Where a 6.3 mm round power cable enters its plug, this part must keep out water jets and grip the cable, near a hot motor housing. It sits inside a gland nut of 1 mm pitch, in a chamber 8.8 mm across whose floor has a 6.6 mm hole for the cable; the plug's threaded nose, with a 7 mm bore, faces that floor and stands 4.0 mm from it when the nut is home. The nut's M10 thread ends 2.4 mm short of the floor, so 1.6 mm of it lies open round the seal. Each plug takes one, for 20,000 a year.

A plain sleeve is enough, because the nut supplies the squeeze. Its bore is the cable's 6.3 mm and its outside the chamber's 8.8 mm, so it slides in without force and starts to press as soon as it is shortened.

The length is the real choice. At 4.6 mm the sleeve is 0.6 mm longer than the space left by the tightened nut. The last 0.6 turn therefore shortens it by 13 % and drives the rubber against cable and chamber. Rubber keeps its volume, so the 0.6 mm, about 18 mm³, must find room: some 10 mm³ goes into the open thread, and the rest bulges about 0.8 mm into the gaps round the cable, at the nose and at the floor.

It is moulded in silicone, which stays elastic in the housing's heat. Its hold on the cable is friction only, so the pull that it resists has to be tested.

The model, in CadQuery:

```python
"""Gland seal."""

import cadquery as cq

POWER_CABLE = 6.3
GLAND_SEAL_D = 8.8
GLAND_SEAL_L = 4.6

inner_d = POWER_CABLE
outer_d = GLAND_SEAL_D
length = GLAND_SEAL_L

result = cq.Workplane("XY").circle(outer_d / 2).circle(inner_d / 2).extrude(length)
```
